- Joins slanting struts to flat faces, at both ends of a satellite telescope's three two-legged supports.
- Six stand on a platform and hold one strut each. Three hang under the telescope's floor and hold two each. Nine a year, preferably all alike.
- Datum: centre of the mounting face.
- Strut eye: 6 thick, 18 across, with a reamed 6.5 H7 hole. Its centre is 24 above the face and 15 to one side, or to both sides where two struts meet.
- The struts lean 23° from upright, toward each other at the telescope.
- Mounting face: solid aluminium under the platform's skin, or 8 mm laminate with access from behind.
- Worst load along a strut: 10 kN push or 8.3 kN pull.
- No play is allowed, because the telescope must not shift.

One shape can serve all nine places if it has an eye position on each side, so I put two holes in one lug. It is milled from a 6061-T6 block: a 64 × 52 × 6 base with an upright lug 50 wide, 8 thick and 34 high.

The holes are reamed to 6.5 in a jig, like the struts' eyes, so a shoulder screw fills both but for 0.01 to 0.06 of play. None is allowed, so I set its shoulder in retaining adhesive, which fills that gap. With the eye 15 off centre, the strut's line of pull meets the mounting face only 5 mm from the middle, and the two M5 base screws share the load.

The base screws alone would let the foot shift on its mounting face. A pull of 8.3 kN drags it sideways with 3.3 kN, while the upright 7.6 leaves only about 6.4 of the two screws' 14 kN of clamping. At a friction of 0.2 that holds 1.3 kN, and the 5.5 holes give the M5 screws 0.5 of play. So I bond the base to its face with epoxy as it is screwed down, with both faces abraded and degreased: over 64 × 52 mm, 3.3 kN is only 1 MPa. Where two struts meet, one can push while the other pulls; together they drag the foot sideways with 7.2 kN, which is still only 2.2 MPa.

The eye lies beside the lug, 7 mm off its middle. In push, the upright 9.2 kN therefore stresses the lug to about 145 MPa, and to about 165 at one end, because the load also crosses the lug's root 7 mm off the middle of its length. The base is worse off in pull: of 7.6 kN upright, 5.3 goes to the nearer screw, 14 mm from the lug, and gives about 190 MPa. 6061-T6 yields at about 276. A foot that holds two struts would pass that if both pulled, or both pushed, with their full load at once, so it has to be tested.

CAD program (CadQuery, mm):

```python
"""Telescope foot."""

import cadquery as cq


def both(*values):
    return [sign * v for v in values for sign in (-1, 1)]


def grid(xs, ys):
    return [(x, y) for x in xs for y in ys]


CLEAR = {2.5: 2.9, 3: 3.4, 4: 4.5, 5: 5.5, 6: 6.6, 8: 9}
SHOULDER = (6.5, 12, 9.5)
FOOT = (64, 52, 6)
FOOT_HOLES = both(18)
FOOT_LUG = (50, 8, 34)
EYE_H = 24
EYE_X = 15
UP = (True, True, False)


def bipod_foot(hole):
    base = (
        cq.Workplane("XY")
        .box(*FOOT, centered=UP)
        .edges("|Z")
        .fillet(8)
        .faces(">Z")
        .workplane(origin=(0, 0, FOOT[2]))
        .pushPoints(grid((0,), FOOT_HOLES))
        .hole(CLEAR[5])
    )
    lug = cq.Workplane("XY").box(*FOOT_LUG, centered=UP)
    eyes = (
        cq.Workplane("XZ")
        .pushPoints(grid(both(EYE_X), (EYE_H,)))
        .circle(hole / 2)
        .extrude(FOOT_LUG[1], both=True)
    )
    return base.union(lug).cut(eyes)


def make_telescope_foot():
    """Its lug is reamed like the struts' eyes, for a shoulder screw through both, set in adhesive to leave no play.
    Its base is bonded with epoxy as it is screwed down: the screws alone would let it slip."""
    return bipod_foot(SHOULDER[0])


result = make_telescope_foot()
```
